- Keeps an upright swivel pin in a tow yoke from rising out of its hole, and from turning.
- Datum: the pin's axis, at the underside of the yoke's floor plate.
- The pin is 119 in diameter in a 120 hole. Its lower end stands 0.5 below the floor and has two M20 tapped holes, 32 to either side of the axis.
- A fixed bar under the floor has a straight face 71 behind the axis, parallel to the line of the tapped holes. It is 120 long and 20 deep.
- Another plate ends 110 inboard of the axis at the same level.
- The pin weighs 40 kg and hangs on its own head. Tow load acts across it, not along it.
- Submerged in sea water; removed for service.
- Four needed a year.

A plate screwed to the pin's end can do both jobs if its edge is also the key. It is a 180 mm disc of 15 mm S355, cut from plate and painted.

The disc overlaps the 120 mm hole by 30 mm nearly all round, and its 90 mm radius stays 20 mm clear of the neighbouring plate. One side is cut flat at 70 mm from the axis, 1 mm from the fixed bar. The flat is 113 mm long, so the pin can turn only about 1 degree before a corner meets the bar. There the disc still overlaps the hole by 10 mm.

Two 22 mm holes, 64 apart, take the M20 screws. The pin's end stands 0.5 mm proud of the floor, so the screws clamp the disc to the pin and not to the yoke.

CAD program (build123d, mm):

```python
"""Swivel keeper. The origin is on the pin's axis at the middle of the plate's thickness, 8 below the floor's underside; z points up and +y back to the fixed bar."""

from build123d import *

SKIN = 15
CLEAR = {10: 11, 12: 14, 16: 18, 20: 22, 24: 26, 30: 33, 36: 39}  # ISO 273 medium, rounded up to whole millimetres
END_SCREW = 20
SWIVEL_HEAD = 180
END_SCREW_X = 32
KEEPER_FLAT = 70


def outline(*points, mode=Mode.ADD):
    Polygon(*points, align=None, mode=mode)


def box(u0, u1, v0, v1, mode=Mode.ADD):
    outline((u0, v0), (u1, v0), (u1, v1), (u0, v1), mode=mode)


def disc(d, point=(0, 0)):
    with Locations(point):
        Circle(d / 2)


def holes(d, *points):
    with Locations(*points):
        Circle(d / 2, mode=Mode.SUBTRACT)


with BuildPart() as part:
    with BuildSketch():
        disc(SWIVEL_HEAD)
        box(-SWIVEL_HEAD, SWIVEL_HEAD, KEEPER_FLAT, SWIVEL_HEAD, Mode.SUBTRACT)
        holes(CLEAR[END_SCREW], (-END_SCREW_X, 0), (END_SCREW_X, 0))
    extrude(amount=SKIN / 2, both=True)

result = part.part
```
